- Purpose: holds a 4.5 kg monitor head and lets it turn from landscape to portrait. Datum: the pivot axis where it meets the head's back; y up, z rearward, in mm, seen from behind.
- Head: a flat recess 118.6 square with 8 mm corners. Four M4 screws on a 100 x 100 square.
- The head should hang by itself until those screws are in. For this, two slots in the recess's upper edge, 15.6 wide at x = ±30, reach up to y = 64.3 and leave 2.2 of height.
- Pivot: a 12 mm stud. Bronze washers, 26 across and 1 thick, grip this part from both sides, the rear one at z = 6. The stud's head, 20 across and 2.8 high, must fit between the front washer and the recess.
- Stop: a fixed screw head, 7 across, 19 below the axis, from z = 3 to 7. The head turns 90 degrees anticlockwise and must stop at both ends.
- Yearly need: 100,000.

Hooks that enter a 2.2 mm slot limit the sheet to 2 mm, so I use S355 steel and let the shape add stiffness. A dish 4 mm deep, with a flat 54 mm across, brings the rear friction face to z = 6. The hollow in front takes the washer and the stud's head, 3.8 mm together, with 0.2 mm to spare.

The plate is 118 mm square and has 0.3 mm of play a side in the recess. Two hooks, 14 mm wide, rise 5 mm above its upper edge and carry the head while the four screws go in through 4.5 mm holes.

The stud turns in a 12.3 mm hole. Round it runs an arc slot, 8 mm wide on a 19 mm radius. Its ends meet the 7 mm screw head exactly at 0 and 90 degrees. The slot starts 15 mm from the axis, outside the 13 mm radius of the washers.

The dish is embossed before the holes are pierced, so they stay true. The plate is painted, except on its friction faces.

CAD program (OpenSCAD, mm):

```openscad
// Mounting plate.

$fn = 96;

VESA = 100;
VESA_PLATE = 118;
HOOK_XS = [-30, 30];  // the head hangs on these until its screws are in
HOOK_W = 14;
HOOK_L = 5;
M4_CLEAR = 4.5;
JOURNAL_HOLE = 12.3;
MOUNT_T = 2;
MOUNT_R = 8;
DISH_D = 54;
DISH_H = 4;
PIVOT_STOP_R = 19;
PIVOT_MIN = 0;  // it stops level, in landscape and in portrait
PIVOT_MAX = 90;

// PIVOT_SLOT starts at the portrait stop
PIVOT_SLOT = [PIVOT_STOP_R, 270 - PIVOT_MAX + 1.5, PIVOT_MAX - PIVOT_MIN - 3, 8];

eps = 0.01;

function polar(r, angle) = [r * cos(angle), r * sin(angle)];

// points along an arc, without its last one
function arc(centre, r, start, sweep, steps = 48) =
    [for (i = [0 : steps - 1]) centre + polar(r, start + sweep * i / steps)];

module arc_slot(r, start, sweep, width, height) {
    inner = r - width / 2;
    outer = r + width / 2;
    end = start + sweep;
    linear_extrude(height)
        polygon(concat(
            arc([0, 0], inner, start, sweep),
            arc(polar(r, end), width / 2, end + 180, -180),
            arc([0, 0], outer, end, -sweep),
            arc(polar(r, start), width / 2, start, -180)
        ));
}

module rounded_rect(size, r) {
    offset(r = r)
        square([size[0] - 2 * r, size[1] - 2 * r], center = true);
}

module plate() {
    linear_extrude(MOUNT_T)
        difference() {
            rounded_rect([VESA_PLATE, VESA_PLATE], MOUNT_R);
            for (x = [-VESA / 2, VESA / 2], y = [-VESA / 2, VESA / 2])
                translate([x, y])
                    circle(d = M4_CLEAR);
        }
}

module hooks() {
    linear_extrude(MOUNT_T)
        for (x = HOOK_XS)
            translate([x, VESA_PLATE / 2])
                rounded_rect([HOOK_W, 2 * HOOK_L], MOUNT_T);
}

// the 45 degree flank can run on below the base
module dish(below = 0) {
    translate([0, 0, -below])
        cylinder(h = DISH_H + below, r1 = DISH_D / 2 + DISH_H + below, r2 = DISH_D / 2, $fn = 192);
}

module journal() {
    translate([0, 0, -eps])
        cylinder(h = MOUNT_T + DISH_H + 2 * eps, d = JOURNAL_HOLE);
}

difference() {
    union() {
        plate();
        hooks();
        translate([0, 0, MOUNT_T])
            dish();
    }
    dish(below = eps);
    journal();
    translate([0, 0, -eps])
        arc_slot(PIVOT_SLOT[0], PIVOT_SLOT[1], PIVOT_SLOT[2], PIVOT_SLOT[3],
                 MOUNT_T + DISH_H + 2 * eps);
}
```
